The belt tensioner of a mower is pulled by a coil spring, 34 mm in diameter, whose hook of 4.5 mm wire needs an anchor on a flat steel arm. The spring's axis runs 22.5 mm above the arm's top and parallel to it, and pulls with 450 N. The arm ends in a 15 mm radius whose centre lies 12 mm behind the hook, on the side away from the spring; the anchor can stand only there. It shakes with the engine all day. One a machine, 500 a year.

The pull acts 22.5 mm above the foot and tries to tip the anchor toward the spring, with 450 N × 22.5 mm = 10 N·m. I set a 6 mm S355 plate on edge, in line with the pull, so that it resists with its length. The foot is 26 mm long, and the bending stress there is 10,100 / (6 × 26² / 6) = 15 MPa. That is low on purpose, for a weld that shakes.

The foot starts right below the hook hole and runs back from the spring, ending 1 mm inside the arm's round end. The head reaches 11 mm forward over the foot, which leaves 6.5 mm of steel in front of the hole.

The hole is 9 mm, twice the wire, so the hook can be threaded in and can roll as the arm swings. Rounded corners of about 10 mm round the head keep clear of the hook's bend. The plate is laser-cut. The hook, which curves round the plate, bears on both edges of the hole: left sharp, with 450 N and the engine's shaking they would cut into its wire. So both edges are rounded to 1 mm before welding.

CAD program (build123d, mm):

```python
"""Spring ear. It stands on the arm; the hole for the spring's hook is the origin. Y points up from the arm, X away from the spring."""

import math
from build123d import *

BUSH_FLANGE = 1.2
LUG_T = 6
DECK_Z = 276
IDLER_ARM_Z = DECK_Z + BUSH_FLANGE + 0.3
SPRING_Z = DECK_Z + 30


def outline(*corners):
    """A face through corners (x, y), or (x, y, r) where the corner is rounded."""
    points, edges, ends = [Vector(*c[:2]) for c in corners], [], []
    for k, c in enumerate(corners):
        p, back, on = points[k], (points[k - 1] - points[k]).normalized(), (points[(k + 1) % len(points)] - points[k]).normalized()
        r, half = c[2] if len(c) > 2 else 0, math.radians(back.get_angle(on)) / 2
        ends.append((p + back * (r / math.tan(half)), p + on * (r / math.tan(half))))
        if r:
            edges.append(Edge.make_three_point_arc(ends[k][0], p + (back + on).normalized() * (r / math.sin(half) - r), ends[k][1]))
    edges += [Edge.make_line(ends[k - 1][1], ends[k][0]) for k in range(len(ends)) if (ends[k - 1][1] - ends[k][0]).length > 1e-6]
    face = Face(Wire(edges))
    return face if face.normal_at().Z > 0 else -face


foot = IDLER_ARM_Z + LUG_T - SPRING_Z
with BuildPart() as ear:
    extrude(outline((0, foot), (26, foot), (26, foot + 8), (12, 11, 10), (-11, 11, 10.5), (-11, -11, 10.5), (0, -11)), LUG_T)
    Hole(4.5)
    fillet(ear.edges().filter_by(GeomType.CIRCLE).sort_by(SortBy.RADIUS)[:2], 1)  # the hook bears on both edges of the hole

result = ear.part
```
